Until the cable is fitted, a servo motor's signal socket needs a push-on dust cap, one a motor, 20,000 a year. It is pulled off by hand, often with gloves, and may be put back during service.

It goes over a metal collar on a flat face: 20.6 mm square outside, 6 mm corner radius, 3 mm long. At the middle of the left and right sides a lug stands 0.9 mm proud; it is 3 mm wide and takes up the outer 1.5 mm of the collar. The collar is 18.4 mm square inside. There the socket's front stands 1 mm out from the face and must not be touched. Below the collar the housing has a hollow that leaves room for a cap up to 23.8 mm square with 8 mm corners. The face is 26.7 mm wide, and the socket swivels, so a hand can reach both its sides. The only load is handling.

A cap that has to stretch over a collar and let go again suits LDPE, which is soft and moulds quickly.

The seat is 20.35 mm square, 0.25 less than the collar, so it grips by stretching. Its first millimetre opens at 15 degrees to 20.9 mm, so the cap finds the collar. At the lugs the inside is relieved to 22.9 mm, and a small block outside keeps a wall there.

The body is 23.4 mm square and fits the hollow below. The face has a well 6.5 mm deep with a bar across it, for fingernails or pliers: the gap on each side of the bar is 6.8 mm at the mouth and 4.4 mm at the floor, too narrow for a gloved finger. With gloves the cap is pinched at its left and right sides, which reach 9.1 mm out from the face. The seat stretches by 1.1%, which in LDPE of 250 MPa is 2.75 MPa; on a wall of 1.4 x 2.4 mm that is 9.2 N round the collar, so at a friction of 0.3 the cap comes off at about 2π x 9.2 x 0.3 = 17 N. A pinch of 40 N at a friction of 0.4, less 0.07 for the sides' draft of 4 degrees, pulls 2 x 40 x 0.33 = 26 N. But it lands on the blocks over the lugs and presses the cap onto the collar, which can add 2 x 40 x 0.3 = 24 N to the 17 N: 41 N in all. So as drawn the cap can't be counted on to come off with gloves. An ear at one side helps to lift the cap, but it reaches only 2.1 mm past the face's edge, too little for a gloved finger. It must become a tab 12 mm wide and 2 mm thick that reaches 10 mm past the edge. A finger behind it, 5 mm past the edge, then tips the cap off about the collar's far side with 17 x 10.3 / 28.7 = 6.1 N. At the tab's root, 6.7 mm from the finger, that is 6.1 x 6.7 / (12 x 2² / 6) = 5.1 MPa, and LDPE yields at about 10 MPa. The well's floor stays 0.4 mm clear of the socket when the cap sits 0.6 mm off the face.

The part in build123d (millimetres):

```python
"""Signal cap. z = 0 is its rim, which sits 0.6 off the housing's face, and z runs outward from there; the collar's lugs lie along x."""

from math import cos, radians, tan
from build123d import *

COLLAR_W = 20.6
COLLAR_R = 6
COLLAR_L = 3
CATCH_W = 3
CATCH_H = 0.9
CAP_W, CAP_R, CAP_L, CAP_WALL, CAP_GAP, CAP_PRESS = 23.4, 8, 8.5, 1.2, 0.6, 0.25
CAP_LEAD, CAP_LEAD_ANGLE, CAP_WELL = 1, 15, 6.5
CAP_BLOCK_W, CAP_BLOCK_H, CAP_BLOCK_L = 5.5, 1.2, 5  # over the lugs


def level(z):
    return Plane.XY.offset(z)


def rectangle(wide, long, radius=0, x=0, y=0):
    return [(x + sx * wide / 2, y + sy * long / 2, radius) for sx, sy in ((1, 1), (-1, 1), (-1, -1), (1, -1))]


def bends(corners):
    """Each corner, anticlockwise: its point, the way in, the angle it turns by and its radius."""
    area = sum(a[0] * b[1] - a[1] * b[0] for a, b in zip(corners, [*corners[1:], corners[0]]))
    corners = corners if area > 0 else corners[::-1]
    points = [Vector(*c[:2]) for c in corners]
    for k, at in enumerate(points):
        way = (at - points[k - 1]).normalized()
        yield at, way, way.get_signed_angle(points[(k + 1) % len(points)] - at, Vector(0, 0, 1)), (*corners[k], 0)[2]


def outline(corners, plane=Plane.XY, inset=0):
    """A sketch through corners (x, y), or (x, y, radius) where they are rounded; its sides are moved in by inset."""
    runs = []
    for at, way, turn, radius in bends(corners):
        at += way.rotate(Axis.Z, 90 + turn / 2) * inset / cos(radians(turn / 2))
        reach = radius and radius * tan(radians(abs(turn) / 2)) - inset * tan(radians(turn / 2))
        runs.append((at - way * reach, at + way.rotate(Axis.Z, turn) * reach, way))
    with BuildSketch(plane) as sketch:
        with BuildLine():
            for k, (start, end, way) in enumerate(runs):
                if (start - runs[k - 1][1]).length > 1e-5:
                    Line(runs[k - 1][1], start)
                if (end - start).length > 1e-5:
                    TangentArc(start, end, tangent=way)
        make_face()
    return sketch.sketch


def drafted(corners, z0, z1, draft, plane=Plane.XY):
    """An outline at z0, drawn to z1 with its sides leaning in by the draft."""
    with BuildPart() as body:
        loft([outline(corners, plane.offset(z0)), outline(corners, plane.offset(z1), abs(z1 - z0) * tan(radians(draft)))], ruled=True)
    return body.part


def cap_well(wall=0):
    """The finger well in the cap's face, or with a wall, what lies round it."""
    with BuildPart() as well:
        for z, wide, high in ((CAP_L, 13, 15.5), (CAP_L - 2.5, 12.4, 12), (CAP_L - CAP_WELL - wall, 11.6, 11)):
            with BuildSketch(level(z)):
                RectangleRounded(wide + 2 * wall, high + 2 * wall, 3.5 + wall)
        loft(ruled=True)
    return well.part


def cap_room():
    seat = rectangle(COLLAR_W - CAP_PRESS, COLLAR_W - CAP_PRESS, COLLAR_R - CAP_PRESS / 2)
    with BuildPart() as room:
        add(drafted(seat, CAP_LEAD, 0, -CAP_LEAD_ANGLE))
        extrude(outline(seat, level(CAP_LEAD)), COLLAR_L - CAP_GAP - CAP_LEAD)
        add(drafted(seat, COLLAR_L - CAP_GAP, CAP_L - CAP_WALL - 0.3, 4))
        add(drafted(rectangle(COLLAR_W + 2 * CATCH_H + 0.5, CATCH_W + 0.6, 0.4), 0, COLLAR_L - CAP_GAP, 2))
        add(cap_well(CAP_WALL), mode=Mode.SUBTRACT)
    return room.part


with BuildPart() as cap:
    add(drafted(rectangle(CAP_W, CAP_W, CAP_R), 0, CAP_L, 4))
    fillet(cap.edges().group_by(Axis.Z)[-1], 1.5)
    add(cap_well(), mode=Mode.SUBTRACT)
    # grip bar across the well, a block over each of the collar's lugs, and a lifting ear at one side
    add(drafted(rectangle(13.6, 2.2), CAP_L - CAP_WELL - 0.5, CAP_L, 1))
    with GridLocations(CAP_W, 0, 2, 1):
        add(drafted(rectangle(2 * CAP_BLOCK_H, CAP_BLOCK_W, 0.6), 0, CAP_BLOCK_L, 3))
    add(drafted(rectangle(4, 1.6, 0.7, CAP_W / 2 + 1.8), 0, CAP_WALL, 2))
    add(cap_room(), mode=Mode.SUBTRACT)

result = cap.part
```
